It closes the cylinder of an air gripper from below, stops the piston, and passes air to the piston's underside. Datum: cylinder axis at the gripper's mounting face, Z up, Y to the back. Sizes in mm.
- Body recess: 54 along X, open at Y ±25, ceiling Z 5.5; bore 42 above it.
- Piston: must stop with its 41.6 rim at Z 8.5; its 24 hub then reaches Z 5.
- Opening air comes down a 3 mm hole at (23.5, -8). Base air holes, M3, at (±23.7, 17). A closed air way ends at (-20.5, -14.5). The body carries an O-ring round each.
- Bore seal: O-ring 39.5 x 1.5.
- Four M4 screws at ±16.5, ±21, heads 7 x 2.8.
- 4 mm switches slide in from below at X ±10.5, front edge.
- Nothing may stand below Z 0.
- 8 bar, 1.1 kN upward on the piston and as much down on the plate.
- 800 a year.

One plate of 7075-T6, milled from both sides and hard anodised, does all three jobs.

A 41.9 mm spigot enters the bore. It centres the plate, carries the O-ring in a groove with a 39.7 mm root (23% squeeze), and stops the piston with its rim at Z 8.5. Sealing inside the bore keeps the ring clear of the switch openings.

Inside the spigot a 36 mm well makes room for the hub. Taken as a disc clamped at its rim, its 2.2 mm floor sees 0.75 x 0.8 x 18² / 2.2² = 40 MPa under 8 bar, and somewhat more beside the tunnel. A tunnel 20 mm wide and 2 mm high runs from the well under the spigot to the air hole, so air reaches the piston even when it rests on its stop.

The underside sits at Z 0.1, so the gripper's body, not the plate, meets the mounting surface. The screw heads sit in 2.9 mm deep seats open to the edge. Two notches let the switches in.

CAD program (CadQuery, mm):

```python
"""Base plate."""

from math import atan2, cos, degrees, radians, sin

import cadquery as cq


def pair(x, y):
    return [(-x, y), (x, y)]


def four(x, y):
    return pair(x, -y) + pair(x, y)[::-1]


WIDTH = 50
RECESS_LENGTH, RECESS_Z = 54, 5.5
EDGE = 0.5
SMALL_EDGE = 0.3
FRONT_Y, BACK_Y = -WIDTH / 2, WIDTH / 2
BORE = 42
OPEN_RISER_D = 3  # from the right port down to the base plate
OPEN_RISER_AT = (23.5, -8)
BASE_PORT_X, BASE_PORT_Y = 23.7, 17  # hoseless M3 ports
GROOVE_X = 10.5
PLATE_LENGTH, PLATE_Z, PLATE_EDGE = RECESS_LENGTH - 0.2, 0.1, 0.6
PLATE_SCREW_X, PLATE_SCREW_Y, PLATE_HOLE = 16.5, 21, 4.5
HEAD_ROOM, HEAD_SEAT_Z = 8, 3
NOTCH_WIDTH, NOTCH_SINK = 4.6, 2.2
BASE_PORT_D, BASE_PORT_DEPTH, BASE_PORT_MOUTH = 3, 4.9, 0.2  # M3
BASE_PORT_CORE, BASE_PORT_CORE_DEPTH = 2.5, RECESS_Z + 1
SPIGOT_D, SPIGOT_Z = BORE - 0.1, RECESS_Z + 3  # locates the plate, seals the bore and stops the piston
BASE_RING_ROOT = 39.7
BASE_RING_Z = 5.7
BASE_RING_WIDTH = 2
WELL_D, WELL_Z = 36, 2.3  # under the piston
TUNNEL_WIDTH, TUNNEL_HEIGHT, TUNNEL_TO = 20, 2, 15.2  # leads from the well, under the spigot, to the opening riser
TUNNEL_ANGLE = degrees(atan2(OPEN_RISER_AT[1], OPEN_RISER_AT[0]))


def radial(radius, angle):
    """A place in the plan, from the cylinder's axis."""
    return radius * cos(radians(angle)), radius * sin(radians(angle))


def level(z):
    """A horizontal workplane at a height."""
    return cq.Workplane("XY", origin=(0, 0, z))


plate = (
    level(PLATE_Z)
    .box(PLATE_LENGTH, WIDTH, RECESS_Z - PLATE_Z, centered=(True, True, False))
    .edges("|Z")
    .chamfer(EDGE)
)
plate = plate.cut(
    cq.Workplane("YZ")
    .pushPoints([(FRONT_Y, RECESS_Z), (BACK_Y, RECESS_Z)])
    .polygon(4, 2 * PLATE_EDGE)
    .extrude(PLATE_LENGTH, both=True)
)

# Spigot with the groove for its O-ring
spigot = (
    level(RECESS_Z)
    .circle(SPIGOT_D / 2)
    .extrude(SPIGOT_Z - RECESS_Z)
    .faces(">Z")
    .edges()
    .chamfer(SMALL_EDGE)
)
ring = level(BASE_RING_Z).circle(BORE / 2).circle(BASE_RING_ROOT / 2).extrude(BASE_RING_WIDTH)
plate = plate.union(spigot).cut(ring)

# Well and air tunnel
plate = plate.cut(level(WELL_Z).circle(WELL_D / 2).extrude(SPIGOT_Z))
plate = plate.cut(
    level(WELL_Z)
    .pushPoints([radial(TUNNEL_TO / 2, TUNNEL_ANGLE)])
    .slot2D(TUNNEL_TO + TUNNEL_WIDTH, TUNNEL_WIDTH, TUNNEL_ANGLE)
    .extrude(TUNNEL_HEIGHT)
)
plate = plate.cut(
    level(WELL_Z)
    .pushPoints([OPEN_RISER_AT])
    .circle(OPEN_RISER_D / 2)
    .extrude(RECESS_Z - WELL_Z)
)

# Switch notches, and screw seats that are open to the edge
plate = plate.cut(
    level(0)
    .pushPoints(pair(GROOVE_X, FRONT_Y))
    .slot2D(2 * NOTCH_SINK + NOTCH_WIDTH, NOTCH_WIDTH, 90)
    .extrude(RECESS_Z)
)
plate = plate.cut(
    level(0)
    .pushPoints(four(PLATE_SCREW_X, WIDTH / 2))
    .slot2D(WIDTH - 2 * PLATE_SCREW_Y + HEAD_ROOM, HEAD_ROOM, 90)
    .extrude(HEAD_SEAT_Z)
)
plate = plate.cut(
    level(0)
    .pushPoints(four(PLATE_SCREW_X, PLATE_SCREW_Y))
    .circle(PLATE_HOLE / 2)
    .extrude(RECESS_Z)
)

# Base ports, from below
base_port = (
    cq.Workplane("XZ")
    .polyline([
        (0, 0),
        (BASE_PORT_D / 2 + BASE_PORT_MOUTH, 0),
        (BASE_PORT_D / 2, BASE_PORT_MOUTH),
        (BASE_PORT_D / 2, BASE_PORT_DEPTH),
        (BASE_PORT_CORE / 2, BASE_PORT_DEPTH),
        (BASE_PORT_CORE / 2, BASE_PORT_CORE_DEPTH),
        (0, BASE_PORT_CORE_DEPTH),
    ])
    .close()
    .revolve(360, (0, 0, 0), (0, 1, 0))
)
for x, y in pair(BASE_PORT_X, BASE_PORT_Y):
    plate = plate.cut(base_port.translate((x, y, PLATE_Z)))

result = plate
```
